A sheet-steel hood covers an upright motor on a robot's deck, and this is the frame on which the hood stands. Take the hood's centre as zero. Its 1.9 mm walls measure 206 mm in x and 236 mm in y outside, and are welded on. The deck has M6 threads at x = −70 and 45, y = ±132.

The hood is lifted on and off over the motor. The motor's flange is 176 mm square, centred at x = −7, and its plug housing reaches to y = −113. Two cables leave along the deck toward −y, between x = −40 and −9, and stay connected when the hood comes off. The hood only sheds splashes. One is needed per robot, 300 a year.

Laser-cut S235 plate, 4.76 mm thick, gives the thin walls a flat base to be welded to and bears screw heads without distortion. At 300 a year it needs no tool, and it is powder-coated with the welded hood.

The plate is 206 x 286 mm. It ends flush with the walls in x and stands 25 mm beyond them in y, where four 6.6 mm holes leave the screws 14 mm from the wall for a key.

The window runs from x = −96.5 to 95 and y = ±114.5. It clears the motor's flange and its plug housing by 1.5 mm at the closest, and leaves a ledge under every wall. A gap from x = −50 to 0 cuts the −y side right through, so the hood lifts off without unplugging the cables.

The model, in OpenSCAD:

```openscad
// J1 cover foot.

$fn = 96;

CLEARANCE = 6.6;  // M6

PLATE = 4.76;
J1_COVER_DEPTH = 206;
J1_COVER_BOLTS = [for (x = [-70, 45], y = [-132, 132]) [x, y]];
J1_COVER_WAY = -50;  // from here to x = 0, the hood's wall and this foot are open below, so that the cover lifts off its cables

// A rectangle with corners rounded to r.
module oblong(x0, x1, y0, y1, r) {
    translate([x0 + r, y0 + r])
        offset(r = r)
            square([x1 - x0 - 2 * r, y1 - y0 - 2 * r]);
}

linear_extrude(PLATE)
    difference() {
        oblong(-J1_COVER_DEPTH / 2, J1_COVER_DEPTH / 2, -143, 143, 8);

        // windows
        oblong(-96.5, 95, -114.5, 114.5, 3);
        translate([J1_COVER_WAY, -150])
            square([-J1_COVER_WAY, 50]);

        // clearance holes for the screws
        for (p = J1_COVER_BOLTS)
            translate(p)
                circle(d = CLEARANCE);
    }
```
